Each wheel of a toy car has its own motor and gears, and your part carries them on the chassis. One design must fit all four corners; 400,000 a year.

Datum: on the wheel axle at the car's middle; x along the car, y up, z outward. The motor can is 20 x 15 mm, its face at z 27.5, its axis at (-0.8, 25.9), with a 6 mm boss and M2 threads 6.2 mm either side. The output gear, radius 11.2, runs on the axle between z 25.1 and 28.9, with a 6 mm journal back to z 21 and a thrust shoulder at 24.8. The two 2 mm gear pins stand at (4.9, 15.9) from z 25 and at (-6.3, 12.3) from z 21. A pinion of radius 3.8 turns on the second, down to z 24.8.

The cover closes at z 29. Its two 2.2 mm screws stand at (16.4, 0.5) and (-16.2, 25), its holes for 1.8 mm locating pegs at (16.6, 5) and (-13.9, 28.3). Chassis bosses for 2.2 mm screws stand at x ±16, z 17.5, tops at y -5.8; the chassis floor is at y -13.5. The journal may push down with 12 N.

Motor, two pins and a journal have to keep their distances, so one ABS moulding locates them all.

Its base is a 1.5 mm plate between z 27.5 and 29. The motor is screwed against it from the gear side and sits in a 3 mm deep sleeve that fits the can. A pocket sinks to z 24.6 for the output gear and the pinion beside it. Its floor is the thrust face, with 0.2 mm of play. Below it the journal runs in a plain 6.2 mm bore, cheap and good enough for 12 N.

The gear pins stand in blind bosses, so they cannot drop out toward the motor.

Two feet, 2.1 mm thick where they leave the plate and stiffened by 5 mm high ribs, reach back to the chassis bosses. They lie evenly either side of the axle, so the same case fits every corner. One slide in the mould forms both screw holes.

CAD program (CadQuery, mm):

```python
"""Gear case. The motor plate with the output gear's pocket and two feet; the same piece at all four wheels."""

import math
import cadquery as cq


def sin(angle):
    return math.sin(math.radians(angle))


def cos(angle):
    return math.cos(math.radians(angle))


def tan(angle):
    return math.tan(math.radians(angle))


WALL = 1.5
RIB = 1.1
CASE_CORNER_R = 0.65
DRAFT, CORE_DRAFT = 1.0, 0.6
PILOT_D = 1.75
CLEAR_D = 2.4
BOSS_D = 4.6
PEG_D = 2.2
PIN_D = 2
PIN_SLIP_D = 2.1
STAGES = [(0.5, 10, 36), (0.5, 10, 37), (0.6, 10, 36)]  # module, pinion, wheel; from the motor to the axle
STAGE_ANGLES = [120, 18, 117]  # from each wheel toward its pinion
SHIFT = 0.35
MOTOR_FACE = 27.5
CASE_FACE = 29
POCKET_Z = 24.6
CASE_WALL = 1.3
GEAR_ROOM = 0.55
GEAR_PIN_L = (14, 18)
GEAR_PIN_END = 39
BEARING_D = 6.25
JOURNAL_Z = (21, 56)
BEARING_BOSS_D = 9.2
MOTOR_W = 20
MOTOR_H = 15
MOTOR_BOSS_D = 6
MOTOR_SCREW_X = 6.2
MOTOR_SLEEVE = 3
COVER_SCREWS, COVER_PEGS = [(16.4, 0.5), (-16.2, 25)], [(16.6, 5), (-13.9, 28.3)]
FOOT_X, FOOT_Y, FOOT_Z, FOOT_W, FOOT_T, FOOT_RIB = 16, -5.8, 17.5, 7, 2.1, 5


def gear_centres():
    """Motor, first gear, second gear and axle."""
    centres = [(0, 0)]
    for (module, pinion, wheel), angle in zip(STAGES[::-1], STAGE_ANGLES[::-1]):
        distance = module * (pinion + wheel) / 2
        x, y = centres[0]
        centres = [(x + distance * cos(angle), y + distance * sin(angle))] + centres
    return centres


MOTOR_AT, FIRST_AT, SECOND_AT, OUTPUT_AT = gear_centres()


def pad(x, y, width, length, z):
    """A level rectangle about x, y."""
    return cq.Workplane("XY", origin=(x, y, z)).rect(width, length)


def posts(places, d, root, tip, draft=CORE_DRAFT):
    """Round bosses along z: d across at the tip, wider toward the root by their draft."""
    length, way = abs(tip - root), cq.Vector(0, 0, tip - root)
    if draft:
        post = cq.Solid.makeCone(d / 2 + length * tan(draft), d / 2, length, dir=way)
    else:
        post = cq.Solid.makeCylinder(d / 2, length, dir=way)
    return (
        cq.Workplane("XY", origin=(0, 0, root))
        .pushPoints(places)
        .eachpoint(lambda loc: post.moved(loc), useLocalCoordinates=True)
    )


def lead_in(places, d, mouth, way, size=0.3):
    """The chamfer at the mouth of a hole that runs up (way 1) or down (-1)."""
    return posts(places, d - 0.1, mouth, mouth + way * (size + 0.05), 45)


AXIS = [(0, 0)]


def tip_radius(module, teeth, shift):
    return module * (teeth / 2 + 0.95 + shift)


def gear_room(z, grow=0.0):
    """The room round the whole train: the hull of the gears' tips and the motor screws' heads."""
    circles = [
        (at, tip_radius(module, wheel, -SHIFT) + GEAR_ROOM)
        for at, (module, _, wheel) in zip((FIRST_AT, SECOND_AT, OUTPUT_AT), STAGES)
    ]
    circles[1:1] = [((MOTOR_AT[0] + way * MOTOR_SCREW_X, MOTOR_AT[1]), 3.8) for way in (1, -1)]
    normals = [
        math.degrees(math.atan2(b[1] - a[1], b[0] - a[0]) - math.acos((p - q) / math.dist(a, b)))
        for (a, p), (b, q) in zip(circles, circles[1:] + circles[:1])
    ]

    def on(k, angle):
        (x, y), r = circles[k]
        return (x + (r + grow) * cos(angle), y + (r + grow) * sin(angle))

    outline = cq.Workplane("XY", origin=(0, 0, z)).moveTo(*on(0, normals[-1]))
    for k, angle in enumerate(normals):
        middle = angle - (angle - normals[k - 1]) % 360 / 2
        outline = outline.threePointArc(on(k, middle), on(k, angle)).lineTo(*on((k + 1) % len(circles), angle))
    return outline.close()


def case_ears(z):
    """The pads that carry the cover's screws and pegs."""
    ears = []
    for x, y in COVER_SCREWS + COVER_PEGS:
        angle = math.degrees(math.atan2(12 - y, -x))
        ears.append(
            cq.Workplane("XY", origin=(x + 3 * cos(angle), y + 3 * sin(angle), z))
            .slot2D(6 + BOSS_D + 0.6, BOSS_D + 0.6, angle)
        )
    return ears


def can_section(z, grow, at):
    r, h = MOTOR_W / 2 + grow, MOTOR_H / 2 + grow
    w = math.sqrt(r**2 - h**2)
    return (
        cq.Workplane("XY", origin=(*at, z))
        .moveTo(-w, -h)
        .lineTo(w, -h)
        .threePointArc((r, 0), (w, h))
        .lineTo(-w, h)
        .threePointArc((-r, 0), (-w, -h))
        .close()
    )


MOTOR_SCREWS = [(MOTOR_AT[0] + way * MOTOR_SCREW_X, MOTOR_AT[1]) for way in (-1, 1)]
GEAR_PINS = list(zip((FIRST_AT, SECOND_AT), GEAR_PIN_L))
POCKETS = [
    (OUTPUT_AT, tip_radius(STAGES[2][0], STAGES[2][2], -SHIFT) + GEAR_ROOM),
    (SECOND_AT, tip_radius(*STAGES[2][:2], SHIFT) + GEAR_ROOM),
]

back = POCKET_Z - CASE_WALL
case = gear_room(MOTOR_FACE, CASE_WALL).extrude(CASE_FACE - MOTOR_FACE)
for section in (
    *case_ears(MOTOR_FACE),
    can_section(MOTOR_FACE, RIB + 0.2, MOTOR_AT),
    pad(0, FOOT_Y + FOOT_RIB / 2, 2 * FOOT_X + FOOT_W, FOOT_RIB, MOTOR_FACE),
):
    case = case.union(section.extrude(CASE_FACE - MOTOR_FACE))
case = case.union(can_section(MOTOR_FACE, RIB + 0.1, MOTOR_AT).extrude(-MOTOR_SLEEVE, taper=DRAFT))
for at, r in POCKETS:
    case = case.union(posts([at], 2 * (r + CASE_WALL - 0.15), MOTOR_FACE, back, DRAFT))
case = case.union(posts(AXIS, BEARING_BOSS_D - 0.6, back, JOURNAL_Z[0] - 0.5))
case = case.union(posts(COVER_SCREWS, BOSS_D, MOTOR_FACE, back - 1))
for at, length in GEAR_PINS:
    case = case.union(posts([at], BOSS_D - 0.4, MOTOR_FACE, GEAR_PIN_END - length - RIB))

for side in (-1, 1):
    width, length = FOOT_W, MOTOR_FACE - FOOT_Z + FOOT_W / 2
    foot = pad(side * FOOT_X, FOOT_Y + FOOT_T / 2, width, FOOT_T, MOTOR_FACE).extrude(-length, taper=CORE_DRAFT)
    web = pad(side * (FOOT_X - width / 2), FOOT_Y + FOOT_T / 2, width, FOOT_T, MOTOR_FACE).extrude(
        back - MOTOR_FACE, taper=CORE_DRAFT
    )
    rib = pad(side * (FOOT_X - width / 2), FOOT_Y + FOOT_RIB / 2, WALL, FOOT_RIB, MOTOR_FACE).extrude(
        -length, taper=CORE_DRAFT
    )
    screw = (
        cq.Workplane("XZ", origin=(side * FOOT_X, FOOT_Y, FOOT_Z))
        .circle(CLEAR_D / 2)
        .extrude(1.5 * FOOT_T, both=True)
    )
    case = case.union(foot).union(web).union(rib).cut(screw)

case = case.cut(
    can_section(MOTOR_FACE - 2 * MOTOR_SLEEVE, 0.15, MOTOR_AT).extrude(2 * MOTOR_SLEEVE, taper=DRAFT)
)
for at, r in POCKETS:
    case = case.cut(posts([at], 2 * r - 0.2, CASE_FACE, POCKET_Z, DRAFT))
case = (
    case.edges()
    .filter(lambda edge: all(abs(edge.positionAt(t).z - POCKET_Z) < 0.01 for t in (0, 0.4, 1)))
    .fillet(CASE_CORNER_R)
)
case = case.cut(posts(AXIS, BEARING_D - 0.05, POCKET_Z, JOURNAL_Z[0] - 0.5, CORE_DRAFT))
case = case.cut(posts([MOTOR_AT], MOTOR_BOSS_D + 0.1, CASE_FACE, MOTOR_FACE, 0))
case = case.cut(posts(MOTOR_SCREWS, 2.2, CASE_FACE, MOTOR_FACE, 0))
for (at, length), mouth in zip(GEAR_PINS, (CASE_FACE, POCKET_Z)):
    case = case.cut(posts([at], PIN_D, mouth, GEAR_PIN_END - length, CORE_DRAFT))
    case = case.cut(lead_in([at], PIN_SLIP_D, mouth, -1))
pilot_depth = CASE_FACE - (back - 1)
case = case.cut(posts(COVER_SCREWS, PILOT_D - 2 * pilot_depth * tan(CORE_DRAFT), CASE_FACE, back - 1))
case = case.cut(lead_in(COVER_SCREWS, PILOT_D, CASE_FACE, -1))
case = case.union(posts(COVER_PEGS, PEG_D - 0.4, CASE_FACE, CASE_FACE + WALL, 0))

result = case
```
